Both rear castors of a six-wheeled warehouse robot hang on one beam that rocks about a central pin, so that they share their load on uneven floors. Datum: robot centre line, z from the floor.

- Pivot: a boss of 44 mm outside diameter at x = 0, z = 85.
- Castor pads: 80 wide, centred at x = ±325, top face at z = 114.5. Castor wheels reach z = 75 and their contact trails up to 25 mm outward.
- Swing ±1°. The beam lands on stops at z = 75.8, in chassis webs at x = 230 to 239.5.
- Floor plate below: top at z = 35.
- The winch slides in over the beam. Its lowest points are at z = 130 out to x = 252, and 141.5 from there to 368. Once in place, it stands 20 mm in front of the beam.
- Load: 6.7 kN, shared by both castors, when braking in reverse with a full load.
- 300 a year.

The winch above and the wheels below leave a thin, stepped space, which a single plate on edge fills best. I cut it by laser from 19.05 mm S355 and weld boss and pads to it.

The top stays at z = 127 under the winch's flanges and rises to 140 only outside x = 256, where there is room. That room is 1.5 mm with the beam level; at 1° an end stands 6 mm higher, so the beam must be held level while the winch slides in. The underside is at 43 by the pin, 80 at the webs, 5 mm above the wheels, and steps up to the pads at x = 285. At 1° of swing the underside meets the stops.

Each castor gives 3,350 N at up to 350 mm from the pin:

- at the pin, 84 deep less the 44.3 hole: 61 MPa;
- where the depth falls to 47, at x = 210: 67 MPa;
- over a pad's inner edge, 25.5 deep: 3,350 x 65 / 2,060 = 106 MPa.

The last sets the thickness. It leaves a factor of three on yield for shock.

The part in CadQuery (millimetres):

```python
"""Walking beam. Its ends step up over the castors; inboard of them its top stays under the drums' flanges.
Drawn flat: y is the height above the floor, and the thickness runs along z."""

import cadquery as cq

PLATE = 9.53
CORNER_CENTRE = (325, 670)
WEB_X = 230
BOSS_D = 44
REAR_CASTOR = CORNER_CENTRE
CASTOR_H = 105
WALK_Z = 85
WALK_T = 19.05
WALK_HUB = 42
WALK_LOW = 80
WALK_CREST = 140
REAR_PAD = (80, 96)
DRUM_X = 246
DRUM_FLANGE = 6


def symmetric(half):
    """A closed outline from its half at +x."""
    return [*half, *[(-x, y) for x, y in reversed(half)]]


step, tip = [REAR_CASTOR[0] + s * REAR_PAD[0] / 2 for s in (-1, 1)]
pad_top, top, rise = CASTOR_H + PLATE, WALK_Z + WALK_HUB, DRUM_X + DRUM_FLANGE + 4

beam = (
    cq.Workplane("XY")
    .polyline(symmetric([(WALK_HUB, WALK_Z - WALK_HUB), (WEB_X - 20, WALK_LOW), (step, WALK_LOW), (step, pad_top), (tip, pad_top), (tip, WALK_CREST),
                         (rise + 15, WALK_CREST), (rise, top)]))
    .close()
    .extrude(WALK_T)
)

# the ends' corners, all but the sharp ones at the castor pads
beam = (
    beam.edges("|Z")
    .filter(lambda e: abs(e.Center().x) > WEB_X and abs(e.Center().y - pad_top) > 1)
    .fillet(10)
)
# the gentle bends of the underside
beam = beam.edges("|Z").filter(lambda e: abs(e.Center().x) < WEB_X).fillet(40)

beam = beam.faces(">Z").workplane(origin=(0, WALK_Z, WALK_T)).hole(BOSS_D + 0.3)

result = beam
```
